Two of these members join the side booms of a small four-rotor aircraft to its centre body. 200 are needed a year.

Distances are from the member's middle:
- The boom axes lie at 285 mm each way. The booms' inner faces are at 277 mm.
- A split socket of 16 mm bore grips each end, from 260 mm outward. A 2.5 mm pin stands up from its floor at 267.5 mm, to 5 mm below the member's axis, and must stop it from turning or pulling out.
- Split clamps of 16 mm bore, 8 mm wide, hold it to the body at 66 mm each way.
- A battery cradle with 16 mm rings slides on from the end and sits round 159 mm.
- In the hardest landing each boom pushes up with 110 N. In flight it is 28 N.
- It works outdoors, in rain, and every gram costs flight time.

The clamps and sockets all ask for a round 16 mm outside, and the cradle has to slide over the end, so this is a plain tube with nothing standing out.

The worst bending is at the body clamp's outer face: 110 N x (285 - 70) mm = 23,650 N mm. A 1 mm wall has a section modulus of 166 mm³, which gives 142 MPa. In 7075-T6 that leaves a margin of more than three for a landing harder than planned, at about 72 g a tube.

I saw it to 549 mm. Each end then stops 2.5 mm short of the boom and still has 14.5 mm in its socket. A 2.6 mm hole at 267.5 mm takes the pin. It goes through the lower wall only, because the pin ends inside the tube. Both holes are drilled in one jig, so they line up with each other. Anodising protects it from the weather.

The model, in CadQuery:

```python
"""Cross tube."""

import cadquery as cq

SPAN = 570
BOOM = 16
RAIL_D = 16
RAIL_WALL = 1
RAIL_LENGTH = SPAN - BOOM - 5
TEE = 20
TEE_SOCKET = 15
TEE_SCREW_X = -(TEE + TEE_SOCKET) / 2
PIN_HOLE = 2.6
PIN_X = SPAN / 2 + TEE_SCREW_X

tube = (
    cq.Workplane("YZ")
    .circle(RAIL_D / 2)
    .circle(RAIL_D / 2 - RAIL_WALL)
    .extrude(RAIL_LENGTH / 2, both=True)
)
pin_holes = (
    cq.Workplane("XY")
    .pushPoints([(-PIN_X, 0), (PIN_X, 0)])
    .circle(PIN_HOLE / 2)
    .extrude(-RAIL_D)
)

result = tube.cut(pin_holes)
```
